Design the body in which a linear leg's piston slides.

- Length between the two blocks that it joins: 218 mm. Heights count from the lower face.
- Four M8 tie bolts on a 54 mm square run from block to block.
- Lower block: a centring spigot, 55.96 mm across and 4 mm high.
- Upper block: a spigot, 63.96 mm across and 4 mm deep. Below it a 16 mm thick buffer ring needs 64 mm of room to bulge.
- Piston: a 55.94 mm guide band, and two opposite keys 8 mm wide that reach out to a radius of 31 mm. They hold 9.54 N m.
- A grease nipple faces one side at 49 mm when the leg is down. The space also has to breathe.
- The covers leave 93 mm square.
- 360 a year, indoors.

Two key grooves and four bolt holes run the full length, so the section is extruded in 6063 and they come with it. Otherwise 360 long bores a year would each need two grooves cut inside.

- **Section:** 78 mm square. The grooves are 8.3 mm wide and reach 31.5 mm out, so each key has 0.15 mm at its sides and 0.5 mm at its tip.
- **Bore:** an extruded hole isn't true enough to centre the blocks. The bar is sawn, faced and bored to 56 mm H8 in one chucking, then faced at the other end.
- **Top:** a 64 mm counterbore, 20 mm deep, holds the spigot and the buffer. It leaves 1.7 mm to the bolt holes, or 1.2 at its chamfer, the thinnest wall.
- **Port:** one 10 mm hole at 49 mm serves as breather and grease port.

Chamfers lead the spigots in. The outside is anodised.

The model, in CadQuery:

```python
"""Casing. An extrusion with two grooves for the piston's keys, faced at both ends and bored H8."""

import cadquery as cq

CLEAR = {3: 3.4, 4: 4.5, 5: 5.5, 6: 6.6, 8: 9, 10: 11, 12: 13.5}
LEAD_IN = 0.5
STROKE, OVERRUN = 100, 2  # the controller keeps to the stroke, and the buffers stand so far beyond each end
TRAVEL = STROKE / 2 + OVERRUN
HOUSING_Z = (206, 305)
CAP_SPIGOT = 4
NUT_FLANGE = (48, 10, 40)
GREASE_PORT = 10
LOWER_BUFFER, UPPER_BUFFER, BUFFER_ROOM, STRIKER = (22, 45, 36), (34, 52, 16), 64, (54, 4, 50)
NUT_Z = HOUSING_Z[1] + CAP_SPIGOT + LOWER_BUFFER[2] + STRIKER[1] + TRAVEL
PISTON_Z = NUT_Z + NUT_FLANGE[1]
PISTON_LENGTH = 40
KEY = (8, 7, 18)
CASING_SQUARE = 78
CASING_BORE = 56
CASING_GROOVE = 31.5
TIE_SPACING = 54
TOP_SPIGOT_Z = PISTON_Z + PISTON_LENGTH + TRAVEL + UPPER_BUFFER[2]
TOP_BLOCK_Z = (TOP_SPIGOT_Z + CAP_SPIGOT, 550)
CASING_LENGTH = TOP_BLOCK_Z[0] - HOUSING_Z[1]
GREASE_PORT_Z = NUT_Z + NUT_FLANGE[1] / 2 - TRAVEL - HOUSING_Z[1]
BOTH = (1, -1)

TIE_SPOTS = [(x * TIE_SPACING / 2, y * TIE_SPACING / 2) for x in BOTH for y in BOTH]

half, groove = CASING_SQUARE / 2, KEY[0] / 2 + 0.15

key_grooves = (
    cq.Workplane("XY")
    .rect(2 * CASING_GROOVE, 2 * groove)
    .extrude(CASING_LENGTH)
    .edges("|Z")
    .fillet(0.4)
)
side_grooves = (
    cq.Workplane("XY")
    .pushPoints([(0, half), (0, -half)])
    .rect(30, 8)
    .extrude(CASING_LENGTH)
    .edges("|Z")
    .fillet(2)
)

lower_lead_in = (
    cq.Workplane("XZ")
    .polyline([
        (0, 0),
        (CASING_BORE / 2 + LEAD_IN, 0),
        (CASING_BORE / 2 - LEAD_IN, 2 * LEAD_IN),
        (0, 2 * LEAD_IN),
    ])
    .close()
    .revolve(360, (0, 0), (0, 1))
)

# the upper buffer bulges here
room_floor = CASING_LENGTH - CAP_SPIGOT - UPPER_BUFFER[2]
buffer_room = (
    cq.Workplane("XZ")
    .polyline([
        (0, CASING_LENGTH),
        (BUFFER_ROOM / 2 + LEAD_IN, CASING_LENGTH),
        (BUFFER_ROOM / 2, CASING_LENGTH - LEAD_IN),
        (BUFFER_ROOM / 2, room_floor),
        (0, room_floor),
    ])
    .close()
    .revolve(360, (0, 0), (0, 1))
)

# breather, behind the back cover; the nut's nipple faces it when the leg has sunk
breather = (
    cq.Workplane("XZ", origin=(0, 0, GREASE_PORT_Z))
    .circle(GREASE_PORT / 2)
    .extrude(CASING_SQUARE / 2)
)

result = (
    cq.Workplane("XY")
    .rect(CASING_SQUARE, CASING_SQUARE)
    .extrude(CASING_LENGTH)
    .edges("|Z")
    .fillet(8)
    .faces(">Z")
    .workplane(origin=(0, 0, CASING_LENGTH))
    .hole(CASING_BORE)
    .pushPoints(TIE_SPOTS)
    .hole(CLEAR[8])
    .cut(key_grooves)
    .cut(side_grooves)
    .cut(lower_lead_in)
    .cut(buffer_room)
    .cut(breather)
)
```
